Inside a laboratory machine's head, a motor moves a crossbar that pushes a plate down and strips 96 sleeves off their rods. Two push rods link crossbar and plate. We need 300 a year.

Datum: the head's lower guide face, heights upwards, parts in the raised position. The plate's seat is at 0 and the crossbar's underside at 146 mm. Each is 10 mm thick and has a 3.4 mm hole on the rod's axis. The rods move 14 mm down.

Each rod slides through 6.3 mm holes in acetal plates at 0 to 6 mm and 36 to 42 mm, with a 7 mm hole between them. A stop sleeve with a 6 mm bore fits round it from 56 to 146 mm.

The stripping force is 240 N, shared by the two. The head works inside a strong coil, and ethanol may reach the lower end.

Each rod pushes with 120 N, runs in plastic holes and dips into a magnetic field. Stainless 304 suits all three: it resists ethanol, and is hardly drawn by the coil.

The bar is faced to 146 mm, tapped at both ends and ground to 5.95 mm. That leaves 0.35 mm of play in the guide holes, so two rods tied together do not bind, and 0.05 mm in the stop sleeve.

The M3 threads are 11 mm deep. An M3 x 20 screw through a 10 mm plate or crossbar reaches 10 mm in.

At the threads the section is about 21 mm², so the stress is 120 / 21, or about 6 MPa. Buckling is far off too: π² x 200,000 x 61.5 / 146² gives about 5.7 kN. The guides and the threads set the diameter, not the load.

CAD program (CadQuery, mm):

```python
"""Push rod."""

import cadquery as cq

ROD_L = 220
GEARBOX_Z = 90
STRIP = 14
YOKE_Z = ROD_L + 2 + STRIP
COARSE = {3: 0.5, 4: 0.7, 5: 0.8, 6: 1, 8: 1.25, 10: 1.5}


def tap(d, depth):
    """A thread of that depth below the origin, with its core hole and drill point."""
    core, floor = (d - COARSE[d]) / 2, -depth - 2 * COARSE[d]
    return (
        cq.Workplane("XZ")
        .polyline([(0, 0), (d / 2, 0), (d / 2, -depth), (core, -depth), (core, floor), (0, floor - 0.6 * core)])
        .close()
        .revolve(360, (0, 0, 0), (0, 1, 0))
    )


d = 5.95
length = YOKE_Z - GEARBOX_Z
thread = 3
depth = 11

tool = tap(thread, depth)

result = (
    cq.Workplane("XY")
    .circle(d / 2)
    .extrude(length)
    .cut(tool.rotate((0, 0, 0), (1, 0, 0), 180))
    .cut(tool.translate((0, 0, length)))
)
```
